- Turns river water back from one cooler tube into the next.
- Both tubes are copper-nickel, 35 mm outside and 31 mm bore. Their ends are level, parallel and 54 mm apart between axes.
- The joints are silver-brazed by torch, with a filler ring at each mouth.
- Similar fittings sit alongside: the nearest tube axis is 54 mm from this part's own, so it may reach no more than 27 mm outward from either axis.
- Flow 5 m³/h, with debris: at least 25 mm clear all through.
- Pressure 7 bar, test 10.5 bar. Outside is oil at 0 to 80 °C.
- Quantity: 840 a year.

A 27 mm centreline radius is too tight for bending 35 mm tube, so the turn is a casting. At 840 a year, sand moulds with a core pay better than a metal die. Tin bronze has no zinc for the water to leach out and no aluminium to spoil the braze.

The passage is 31 mm throughout, the same as the tubes, so debris meets no step. The U is 46 mm outside, which leaves 8 mm to a like casting alongside and a 7.5 mm wall that pours easily.

Two sleeves, 44 mm in diameter and 20 mm long, carry the sockets. These are bored after casting to 35.15 mm, since the filler needs an even gap of 0.075 mm a side. At 18 mm deep they overlap more than eight tube walls, and the tube stops on the shoulder. A 0.8 mm lead-in at each mouth guides the tube and the filler.

The model, in build123d:

```python
"""Close bend. The mouths lie on z = 0 and look up."""

from build123d import *

TUBE_D = 35
TUBE_WALL = 2
BORE = TUBE_D - 2 * TUBE_WALL
PITCH = 54  # between the axes of the two tubes
BEND_D, SLEEVE_D, SLEEVE_L = 46, 44, 20
SOCKET_D = TUBE_D + 0.15  # capillary gap for the silver braze
SOCKET_L = 18
LEAD_IN = 0.8
DOWN = (Align.CENTER, Align.CENTER, Align.MAX)
span = PITCH
sleeve = SLEEVE_L

with BuildPart() as bend:
    with BuildSketch(Plane.XY.offset(-sleeve)), Locations((span / 2, 0)):
        Circle(BEND_D / 2)
        Circle(BORE / 2, mode=Mode.SUBTRACT)
    revolve(axis=Axis((0, 0, -sleeve), (0, 1, 0)), revolution_arc=180)
    with GridLocations(span, 0, 2, 1):
        Cylinder(SLEEVE_D / 2, sleeve, align=DOWN)
        Hole(BORE / 2, sleeve)
        CounterSinkHole(SOCKET_D / 2, SOCKET_D / 2 + LEAD_IN, SOCKET_L, 90)

result = bend.part
```
